One of the two short sides of a cart's base frame. The cart carries 500 kg of crates; 400 of these are needed a year. Lengths run from the frame's front outer face.
- Cross members of 30 x 30 x 3 square steel tube close the frame in front and behind, 396 mm over their outer faces. A third is welded to this side's inner face, centred at 198. The corners should be closed and flush.
- Castor plates support it from below, up to 63 and from 288 on.
- A sheet tray lies flat on top, held by M5 screws at 98 and 298, in the middle of the tube's width.
- Worst load: half the payload along this side, 2,450 N evenly spread.
- The finished frame is welded and powder coated, so air in closed spaces must have a way out.

The free span is only the 225 mm between the castor plates. It takes 2,450 x 225 / 396 = 1,390 N, which bends the tube with 39 N m. The same 30 x 30 x 3 tube as the cross members has 2,340 mm3, so it sees 17 N/mm2, and one stock size serves the whole frame.

Both ends are sawn at 45 degrees, 396 mm long on the outer face and 336 on the inner. The mitres close the corners, so no open tube end needs a cap.

Two 7 mm holes in the top face take M5 rivet nuts. They are countersunk to 8 mm, which lets the tray lie flat. They are drilled before welding and also let the hot air out, so this tube needs no vent of its own.

The model, in build123d:

```python
"""Cart side tube."""

from build123d import *

def grid(wide, high, x=0, y=0):
    return [(x + i * wide / 2, y + k * high / 2) for i in (1, -1) for k in (1, -1)]


RIVET_HOLE = 7
RIVET_HEAD = 8
TUBE = 30
TUBE_WALL = 3
CART_W = 600
CART_L = 400
CART_FRAME = (CART_W - 4, CART_L - 4)
BODY_SCREWS = grid(CART_FRAME[0] - TUBE, 200)
DOWN = (Align.CENTER, Align.CENTER, Align.MAX)


def bore(spots, diameter, plane=Plane.XY, depth=None):
    """Cuts holes through everything, or to a depth under the plane."""
    with Locations(*[plane.location * Pos(*spot[:2]) for spot in spots]):
        Cylinder(diameter / 2, depth or 4000, align=DOWN if depth else Align.CENTER, mode=Mode.SUBTRACT)


def rivet_seats(spots, plane):
    """Cuts the holes of flush rivet nuts through one wall."""
    bore(spots, RIVET_HOLE, plane, 2 * TUBE_WALL)
    with Locations(*[plane.location * Pos(*spot) for spot in spots]):
        Cone(RIVET_HOLE / 2, RIVET_HEAD / 2, (RIVET_HEAD - RIVET_HOLE) / 2, align=DOWN, mode=Mode.SUBTRACT)


def slab(wide, long, high, radius, z=0, x=0, y=0, mode=Mode.ADD):
    """Adds a block with rounded upright edges that stands on z."""
    with BuildSketch(Plane.XY.offset(z), mode=Mode.PRIVATE) as sketch:
        with Locations((x, y)):
            RectangleRounded(wide, long, radius)
    extrude(sketch.sketch, high, mode=mode)


def tube(wide, deep, wall, length):
    """Adds a length of box section (EN 10219) from z = 0."""
    slab(wide, deep, length, 2 * wall)
    slab(wide - 2 * wall, deep - 2 * wall, length, wall, mode=Mode.SUBTRACT)


def facing(way, distance):
    """The plane that looks along +x, -x, +y or -y at that distance from the z axis; its y is the piece's z."""
    x, y = {"+x": (1, 0), "-x": (-1, 0), "+y": (0, 1), "-y": (0, -1)}[way]
    return Plane((x * distance, y * distance, 0), (-y, x, 0), (x, y, 0))


def mitred(length):
    """A side of the cart's frame, along z; its +x face is the long one."""
    with BuildPart() as rail:
        tube(TUBE, TUBE, TUBE_WALL, length)
        split(bisect_by=Plane((TUBE / 2, 0, 0), z_dir=(1, 0, 1)))
        split(bisect_by=Plane((TUBE / 2, 0, length), z_dir=(1, 0, -1)))
    return rail.part


blank = mitred(CART_FRAME[1])
with BuildPart() as rail:
    add(blank)
    rivet_seats([(0, CART_FRAME[1] / 2 + y) for x, y in BODY_SCREWS if x > 0], facing("+y", TUBE / 2))

result = rail.part
```
